- Lies on a pool cleaner's soft main disc and raises its grip by shutting some of its vents.
- Angles are from the +x axis about the common centre; +y (90°) is the hose side.
- Surface below: flat at z = 17.2 out to radius 64, then a straight cone down to z = 4.5 at radius 156. Fins stand on it from radius 152.
- Vents to shut: eight of 12 mm at radius 82, at 165° to 375° in steps of 30°.
- Vents to leave open: everything from 35° to 145°.
- It must turn with the main disc, which offers two pegs about 7.2 across at radius 57, at −8° and 188°.
- Centre: a neck 90 across, reached over a sole of 108. Lugs above leave room up to z = 20.
- It has to fold with the main disc in corners. Mould blades are at least 1 mm thick.
- Chlorinated water, 30,000 a year.

To shut vents, the disc must lie close on the cone below and bend with it. It is therefore a 2 mm sheet of TPU, moulded to the same cone; a flat one would stand off the vents until suction pulled it down. Its top at the hub is z = 19.2, which leaves 0.8 under the lugs.

The fan ends at radius 150, just inside the fins. It is open from 33° to 147°, so all the hose-side vents stay clear, while a ring out to radius 62 stays whole round the neck. The open side's corners are rounded, 24 outside and 12 at the ring, so that they don't start tears.

Eight radial cuts from radius 80 to the rim let it fold. They are 1 wide, as thin as the mould's blades allow. Six of them cross a large vent, but leave it nearly shut.

Two 7 mm holes fit tightly on the pegs. The 91 bore stretches 19% over the sole.

The part in CadQuery (millimetres):

```python
"""Top disc."""

from math import cos, radians, sin
import cadquery as cq

NECK_R = 45
SOLE_TOP = 14
DISC_T = 3
DISC_HOLE_R = NECK_R + 0.5
HUB_R, HUB_Z, RAMP_R = 64, SOLE_TOP + 0.2, 156  # the main disc's underside: its hub rides on the sole, and its sheet ramps down toward the floor
RIM_GAP = 1.5
CUT_W = 1  # the cuts of both discs are as wide as the thinnest blade of a mould
PEG_D = 7
PEG_R = 57
PEG_ANGLE = 8
PEG_TOP = 26
TOP_T, TOP_R, TOP_RING_R = 2, 150, 62
TOP_OPEN, TOP_CORNER, TOP_THROAT = 33, 24, 12  # the open side begins this many degrees behind the x axis
TOP_CUTS, TOP_CUT_FROM = (15, 45, 72, 100), 80


def polar(r, angle):
    return r * cos(radians(angle)), r * sin(radians(angle))


def pair(x, y):
    return [(x, y), (-x, y)]


def corners_near(points):
    """Selects the upright edge of the fan at each of two points."""
    first, second = (cq.selectors.NearestToPointSelector((*point, PEG_TOP / 2)) for point in points)
    return first + second


def sheet_z(r):
    """Underside of the main disc."""
    return RIM_GAP + (HUB_Z - RIM_GAP) * min(max((RAMP_R - r) / (RAMP_R - HUB_R), 0), 1)


PEGS = pair(*polar(PEG_R, -PEG_ANGLE))


def sheet(lift, thickness, rim):
    """A disc, from its hub down the ramp."""
    under = [(r, sheet_z(r) + lift) for r in (DISC_HOLE_R, HUB_R, rim)]
    section = [*under, *((r, z + thickness) for r, z in reversed(under))]
    return cq.Workplane("XZ").polyline(section).close().revolve(360, (0, 0, 0), (0, 1, 0))


def radial_cut(start, end, angle):
    return (
        cq.Workplane("XY")
        .center(*polar((start + end) / 2, angle))
        .slot2D(end - start + CUT_W, CUT_W, angle)
        .extrude(PEG_TOP)
    )


right, left = pair(*polar(TOP_R, TOP_OPEN))
fan = (
    cq.Workplane("XY")
    .moveTo(0, 0)
    .lineTo(*right)
    .threePointArc((0, -TOP_R), left)
    .close()
    .extrude(PEG_TOP)
    .union(cq.Workplane("XY").circle(TOP_RING_R).extrude(PEG_TOP))
)
fan = fan.edges(corners_near([right, left])).fillet(TOP_CORNER)
fan = fan.edges(corners_near(pair(*polar(TOP_RING_R, TOP_OPEN)))).fillet(TOP_THROAT)
for angle in TOP_CUTS:
    for side in (1, -1):
        fan = fan.cut(radial_cut(TOP_CUT_FROM, RAMP_R, side * angle - 90))
fan = fan.cut(cq.Workplane("XY").pushPoints(PEGS).circle(PEG_D / 2).extrude(PEG_TOP))

result = sheet(DISC_T, TOP_T, RAMP_R).intersect(fan)
```
